- The service door on a vending machine's back, over the electronics. Datum: the centre of the opening, seen from behind; x right, y up.
- Opening: 340 x 540 mm, in a plastic wall 5 mm thick.
- Hinge: 480 mm long, pin at x = -193.5. Its 1.5 mm leaf lies between door and wall, and is spot-welded to the door.
- Lock: 19 mm barrel with flats 16 mm apart; its 32 mm cam turns 9.2 mm behind the door's outer face.
- A safety switch in the wall at (181, -120) must be pressed when the door is shut.
- A stiffening tube, 20 mm square and 520 long, is welded upright inside at x = 125.
- Up to 110 W of heat must leave without a fan.
- An earth connection is needed.
- Used indoors; 400 a year.

The door laps the opening by 20 mm on every side, which makes it 380 x 580 mm. That rim hides the cut plastic edge, gives the hinge its land and covers the safety switch.

It is 1.5 mm DC01, cut flat by laser. The welded tube stiffens the free edge, so the sheet needs no folds. Counted from the outer face, door, hinge gap and wall come to 8 mm, which leaves the cam 1.2 mm.

The lock sits at x = 150, halfway up. There it clears the tube, and the cam reaches 12 mm past the opening's edge.

Heat leaves by convection: one row of fifteen slots near the bottom and one near the top, 400 mm apart. Each slot is 60 x 5 mm, too narrow for a finger, and a row opens about 44 cm². The temperature inside is to be tested.

A pressed-in stud takes the earth lead. All edges are broken before coating.

The model, in build123d:

```python
"""Rear door."""

from build123d import *

SHEET = 1.5
HATCH = (340, 540)
HATCH_LAP = 20
VENT = (60, 5)
VENT_PITCH = 14
VENTS = 15
DOOR_VENT_ZS = (-200, 200)
EARTH_AT = {"mains": (-50, 120), "bonding": (-80, 120), "pedestal": (-78, -326), "payment door": (-45, -163), "rear door": (-140, -120)}
LOCK_D = 19
LOCK_FLATS = 16


def flat(places, home=Location()):
    """The places as points of a sketch that lies on home."""
    return [tuple((home.inverse() * p).position)[:2] for p in places]


EARTHS = {name: Pos(*at) for name, at in EARTH_AT.items()}
HATCH_LOCK = Pos(HATCH[0] / 2 - 20, 0)


def lock_hole():
    with BuildSketch() as sketch:
        Circle(LOCK_D / 2 + 0.1)
        Rectangle(2 * LOCK_D, LOCK_FLATS + 0.2, mode=Mode.INTERSECT)
    return sketch.face()


def bore(places, d, home=Location()):
    """Round holes in the sketch that is being drawn."""
    with Locations(*flat(places, home)):
        Circle(d / 2, mode=Mode.SUBTRACT)


def slot_row(size, pitch, count, y):
    with Locations((0, y)), GridLocations(pitch, 0, count, 1):
        SlotOverall(*size, rotation=90, mode=Mode.SUBTRACT)


with BuildPart() as door:
    with BuildSketch():
        RectangleRounded(HATCH[0] + 2 * HATCH_LAP, HATCH[1] + 2 * HATCH_LAP, 10)
        for z in DOOR_VENT_ZS:
            slot_row(VENT, VENT_PITCH, VENTS, z)
        bore([EARTHS["rear door"]], 4)
        add(HATCH_LOCK * lock_hole(), mode=Mode.SUBTRACT)
    extrude(amount=-SHEET)

result = door.part
```
